Rollers squeeze a soft tube against a curved race to pump reagents in a slide stainer.
- Each turns freely on a fixed steel pin of 3 mm diameter, 18 mm from the pump's axis.
- The faces above and below it are 9 mm apart.
- The race is at 24.1 mm radius and gives way by 0.1 mm through play in its own pivot.
- The tube is 3.2 mm outside with 0.8 mm walls, and runs at mid-height.
- Under load the gap between roller and race must be 1.2 to 1.4 mm.
- Load: up to 33 N radially, at a pump speed of 10 rpm.
- No lubricant may reach the tube.
- 12,000 are needed a year.

The gap decides the diameter. I allow the bore 0.2 mm of running play on the pin, so the roller backs off by 0.1 mm under load, and the race adds another 0.1 mm. A 10 mm roller then gives 24.1 − 18 − 5 + 0.2 = 1.3 mm, the middle of the range. That is 0.8 of the tube's two walls, enough to seal.

Acetal runs dry on steel. The pressure is low, 33 / (3 × 8.6) = 1.3 MPa. Turning from bar with a reamed bore keeps outside and bore concentric, which matters because any runout goes straight into the gap.

The length is 8.6 mm. It leaves 0.4 mm of end play and is still far wider than the flattened tube, about 4.6 mm. Both outer edges have a 0.3 mm chamfer, so they don't cut into the tube while it is threaded in.

The model, in CadQuery:

```python
"""Roller."""

import cadquery as cq

ROLLER_D = 10
ROLLER_H = 8.6
ROLLER_BORE = 3.2

result = (
    cq.Workplane("XY")
    .circle(ROLLER_D / 2)
    .extrude(ROLLER_H)
    .faces("<Z or >Z")
    .edges()
    .chamfer(0.3)
    .faces(">Z")
    .workplane()
    .hole(ROLLER_BORE)
)
```
